In a solar cell stringer's shear, a moving blade cuts four copper ribbons, 1.0 x 0.2 mm, in one stroke against a fixed blade whose edge lies at x = 0, z = 0 and whose body is on the -x side. An air cylinder at x = 0, y = 0 gives 295 N over a 15 mm stroke, of which the cut needs 144 N; with the shear open, its M10 x 1.25 rod ends at z = 47 mm and the rod's lock nut bears at z = 57 mm. The blade runs on two 8 mm pillars at x = 0, y = ±88 mm, in bronze bushes 10 mm outside and 30 mm long with 0.03 mm play, must keep a gap of 0.03 mm to the fixed blade and pass 2 mm below its edge, and is made 400 times a year.

What matters here is that the two edges never touch. The body is 30 mm high, so each bush guides over its full length, and the cutting rib hangs only 14 mm below it. With 0.03 mm play the edge can stray by 0.015 + 0.03 x 14/30 = 0.029 mm, just inside the 0.03 mm gap.

The cutting face lies almost on the line of rod and pillars, so the 144 N hardly tilt the blade. Open, the edge stands 13 mm above the fixed one; the 15 mm stroke brings it 2 mm past. The rib is 8 mm thick and bevelled at 45°, so that only its edge meets the ribbons.

O1 tool steel is milled, bored and reamed, and only the rib is hardened, which spares the bush seats. Face and bevel are ground last. The rod screws into an M10 x 1.25 thread in the top face at x = 0, y = 0; without it nothing would join the cylinder to the blade. The thread is 12.5 mm deep and the rod enters by 10 mm, which leaves 2.5 mm to set it before the nut is tightened. The 8.75 mm core hole is drilled 15 mm deep.

The part in OpenSCAD (millimetres):

```openscad
// Upper blade.

$fn = 96;
eps = 0.01;

PRESS_STROKE = 15;
TOOL_T = 24;
TOOL_WIDTH = 192;
TOOL_EDGE = 162;
PILLAR_Y = 88;
RAM_Z = [27, 57];
SHEAR_LAP = 2;
SHEAR_GAP = 0.03;
RAM_BUSH = 10;
ROD_END_D = 10;
ROD_END_PITCH = 1.25;
ROD_THREAD = 12.5;

// face: its working edge when shut; guide: its bores at the pillars. The ram is drawn open.
module ram(face, guide) {
    height = RAM_Z[1] - RAM_Z[0];
    difference() {
        union() {
            translate([-TOOL_T / 2, -TOOL_WIDTH / 2, RAM_Z[0]])
                cube([TOOL_T, TOOL_WIDTH, height]);
            rotate([90, 0, 0])
                linear_extrude(height = TOOL_EDGE, center = true)
                    polygon(concat(
                        [[face[len(face) - 1][0], RAM_Z[0] + eps], [face[0][0], RAM_Z[0] + eps]],
                        [for (p = face) [p[0], p[1] + PRESS_STROKE]]
                    ));
        }
        for (s = [1, -1])
            translate([0, s * PILLAR_Y, RAM_Z[0] - eps])
                cylinder(d = guide, h = height + 2 * eps);
        // The rod's thread, drawn at its full diameter; its core hole runs two pitches on
        translate([0, 0, RAM_Z[1] - ROD_THREAD])
            cylinder(d = ROD_END_D, h = ROD_THREAD + eps);
        translate([0, 0, RAM_Z[1] - ROD_THREAD - 2 * ROD_END_PITCH])
            cylinder(d = ROD_END_D - ROD_END_PITCH, h = 2 * ROD_END_PITCH + eps);
    }
}

// Bevelled at 45 degrees
ram([[8 + SHEAR_GAP, 8 - SHEAR_LAP], [SHEAR_GAP, -SHEAR_LAP]], RAM_BUSH);
```
